- Insulating floor of a three-pole 575 V, 30 A fused switch. It carries all live parts inside an earthed steel box, indoors.
- Datum: middle pole's terminal screw; x across, y towards the duct end, z from the steel floor. Poles at x = 0 and ±76.
- Copper tops level at z 27: terminal straps and stab conductors 16 x 1.5 mm; hinge posts 20 x 2.5 mm, 2 mm left of centre.
- M5 screws from above at y 0, 21 and 135; the last two hold fuse clips, whose 7 mm tongues must not turn.
- From below: M5 at y 172 and 224, M4 at 210 and 249. These M5 heads are live and need 12.7 mm to the steel.
- Four M5 standoffs, 7.1 mm across and 8.5 high, at x = ±38, y = 67 and 203.
- A 1.5 mm fibre sheet lies on the floor.
- Conductors turn down at y = 274.
- 2,000 a year.

One moulding places three poles' worth of copper and keeps it off the steel. It needs so many seats, bosses and ribs that a mould earns its place even at 2,000 a year. I use compression moulded BMC: it insulates, and as a thermoset it doesn't soften under warm copper.

The block is 182 x 272 x 25 mm, cored from below to a 7 mm deck. Each pole has its own bay, with a 6 mm rib between. A live M5 head with its washers hangs 5.9 mm below the deck, which leaves 13.6 mm to the steel.

Seats on top are 1 mm deep for the 1.5 mm copper and 2 mm for the 2.5 mm posts. So both fuse clips stand level, and the seats' sides keep the copper from turning. Small ribs hold the clips' tongues.

Screws from above go into brass inserts, in bosses under the deck; their seats are drilled. The four fixing screws are sunk 10 mm. The outer walls, bays and bosses have 1 to 2° of draft and nothing is undercut, so the mould simply opens.

CAD program (FreeCAD, mm):

```python
"""Base.

The origin is not the brief's datum: the middle pole's terminal screw stands at y = 80,
and z = 0 is the underside of the base, 1.5 above the steel floor.
"""

import math

import FreeCAD as App
import Part
from FreeCAD import Vector

M5_HOLE = 5.5
STAB_Y = 362
POLE, POLES = 76, (-1, 0, 1)
BASE = (182, 272)
BASE_Y = 205
BASE_H = 25
DECK = 7
SEAT = 1
FIXINGS, FIXING_SINK = [(x, y) for y in (147, 283) for x in (-POLE / 2, POLE / 2)], 10
COPPER = 1.5
STRAP = 16
TERMINAL_Y = 80
LOAD_CLIP_Y = 101
LINE_CLIP_Y = 215
JAW_Y = 304
CLIP_TONGUE = (7, 13)
INSERT_SEAT = (7, 12)
POST_T, POST_SIDE, POST_SCREW = 2.5, -12, 18
PIVOT_Y = 234
CHUTE_Y = 283
CHUTE_SCREWS = (7, 46)
CLIP_PLACES = [
    App.Placement(Vector(pole * POLE, y, 0), App.Rotation(Vector(0, 0, 1), turn))
    for y, turn in ((LOAD_CLIP_Y, 180), (LINE_CLIP_Y, 0))
    for pole in POLES
]
INSERT_PLACES = [(pole * POLE, y) for y in (TERMINAL_Y, LOAD_CLIP_Y, LINE_CLIP_Y) for pole in POLES]


def patch(x0, x1, y0, y1, depth):
    """A box from edge to edge, sunk into the top of the base."""
    return Part.makeBox(x1 - x0, y1 - y0, depth, Vector(x0, y0, BASE_H - depth))


def holes(d, *places):
    """Cutters for through holes."""
    return [Part.makeCylinder(d / 2, BASE_H, Vector(x, y, 0)) for x, y in places]


def drill(d, depth, x, y):
    """The room of a blind hole down from the top, with the drill's point."""
    down = Vector(0, 0, -1)
    return [
        Part.makeCylinder(d / 2, depth, Vector(x, y, BASE_H), down),
        Part.makeCone(d / 2, 0, 0.3 * d, Vector(x, y, BASE_H - depth), down),
    ]


def outline(arcs, z, inset):
    """A closed wire of arcs (x, y, radius, from angle, to angle) joined by lines.

    It runs counterclockwise; arcs that turn clockwise are hollow and grow with the inset.
    """
    points = []
    for x, y, r, start, end in arcs:
        r += -inset if end > start else inset
        angles = [math.radians(a) for a in (start, (start + end) / 2, end)]
        points.append([Vector(x + r * math.cos(a), y + r * math.sin(a), z) for a in angles])
    edges = []
    for i, arc in enumerate(points):
        last = points[i - 1][2]
        if last.distanceToPoint(arc[0]) > 1e-6:
            edges.append(Part.LineSegment(last, arc[0]).toShape())
        edges.append(Part.Arc(*arc).toShape())
    return Part.Wire(edges)


def tapered(arcs, z, height, taper):
    """A solid on an outline at z, narrowing over its height; a negative height goes down."""
    inset = abs(height) * math.tan(math.radians(taper))
    return Part.makeLoft([outline(arcs, z, 0), outline(arcs, z + height, inset)], True, True)


def rib(x0, x1, y0, y1, height, taper):
    """A small block on top of the base, narrowing upwards."""
    wires = []
    for z, i in ((BASE_H, 0), (BASE_H + height, height * math.tan(math.radians(taper)))):
        corners = [(x0 + i, y0 + i), (x1 - i, y0 + i), (x1 - i, y1 - i), (x0 + i, y1 - i), (x0 + i, y0 + i)]
        wires.append(Part.makePolygon([Vector(x, y, z) for x, y in corners]))
    return Part.makeLoft(wires, True, True)


def pillars(x, turn, wall, r, fillet):
    """The arcs round the fixings' pillars along one side of a bay; turn is 0 on its right, 180 on its left."""
    side = 1 if turn == 0 else -1
    dx = wall + fillet
    dy = math.sqrt((r + fillet) ** 2 - dx**2)
    a = math.degrees(math.atan2(dy, dx))
    arcs = []
    for y in sorted({y for _, y in FIXINGS}, reverse=side < 0):
        arcs += [
            (x - side * fillet, y - side * dy, fillet, turn, turn + a),
            (x + side * wall, y, r, turn + 180 + a, turn + 180 - a),
            (x - side * fillet, y + side * dy, fillet, turn - a, turn),
        ]
    return arcs


def base_hollow():  # one bay under each pole keeps live screws off the box
    wall, r = 3, 3
    end = BASE[0] / 2 - 5
    y0, y1 = BASE_Y - BASE[1] / 2 + 5, BASE_Y + BASE[1] / 2 - 5
    bays = []
    for x0, x1 in ((-end, -POLE / 2 - wall), (-POLE / 2 + wall, POLE / 2 - wall), (POLE / 2 + wall, end)):
        arcs = [(x1 - r, y0 + r, r, -90, 0)]
        if x1 < end:
            arcs += pillars(x1, 0, wall, 11, r)
        arcs += [(x1 - r, y1 - r, r, 0, 90), (x0 + r, y1 - r, r, 90, 180)]
        if x0 > -end:
            arcs += pillars(x0, 180, wall, 11, r)
        arcs += [(x0 + r, y0 + r, r, 180, 270)]
        bays.append(tapered(arcs, 0, BASE_H - DECK, 1.5))

    # bosses for the inserts
    top, height = BASE_H - DECK, 9.5
    tip = 7.4 - height * math.tan(math.radians(2))
    bosses = [
        Part.makeCone(tip, 7.4, height, Vector(place.Base.x, place.Base.y, top - height)) for place in CLIP_PLACES
    ]
    for pole in POLES:
        slot = [(pole * POLE, TERMINAL_Y, 7.4, 0, 180), (pole * POLE, TERMINAL_Y - 10, 7.4, 180, 360)]
        bosses.append(tapered(slot, top, -height, 2))
    return [bay.cut(bosses) for bay in bays]


drilled = True

x, y, r = BASE[0] / 2 - 2, BASE[1] / 2 - 2, 2
base = tapered(
    [
        (x, BASE_Y - y, r, -90, 0),
        (x, BASE_Y + y, r, 0, 90),
        (-x, BASE_Y + y, r, 90, 180),
        (-x, BASE_Y - y, r, 180, 270),
    ],
    0,
    BASE_H,
    1,
)
base = base.cut(base_hollow())

# seats keep the straps from turning
seats = []
for pole in POLES:
    for start, end in ((TERMINAL_Y - 12, LOAD_CLIP_Y + 9), (JAW_Y - 8, STAB_Y)):
        seats.append(patch(pole * POLE - STRAP / 2 - 0.2, pole * POLE + STRAP / 2 + 0.2, start, end, SEAT))
    seats.append(
        patch(
            pole * POLE + POST_SIDE - 0.5,
            pole * POLE + STRAP / 2 + 0.5,
            LINE_CLIP_Y - 9,
            PIVOT_Y + POST_SCREW + 9,
            POST_T + SEAT - COPPER,
        )
    )
base = base.cut(seats)

# ribs astride each clip's tongue
ribs = []
for place in CLIP_PLACES:
    inner, outer = CLIP_TONGUE[0] / 2 + 0.1, CLIP_TONGUE[0] / 2 + 2.5
    for x0, x1 in ((-outer, -inner), (inner, outer)):
        ribs.append(rib(x0, x1, -CLIP_TONGUE[1], -9.5, 1.5, 2).transformed(place.toMatrix()))
base = base.multiFuse(ribs).removeSplitter()

if drilled:
    for x, y in INSERT_PLACES:
        base = base.cut(drill(*INSERT_SEAT, x, y))

for x, y in FIXINGS:
    base = base.cut(Part.makeCone(4, 3.8, 8, Vector(x, y, 0)))
    base = base.cut(Part.makeCone(2.75, 3, BASE_H, Vector(x, y, 0)))
    base = base.cut(Part.makeCone(6.2, 6.5, FIXING_SINK, Vector(x, y, BASE_H - FIXING_SINK)))

base = base.cut(holes(M5_HOLE, *[(pole * POLE, y) for pole in POLES for y in (PIVOT_Y + POST_SCREW, JAW_Y)]))
base = base.cut(holes(4.5, *[(pole * POLE, CHUTE_Y + y) for pole in POLES for y in CHUTE_SCREWS]))

result = base.removeSplitter()
Part.show(result)
```
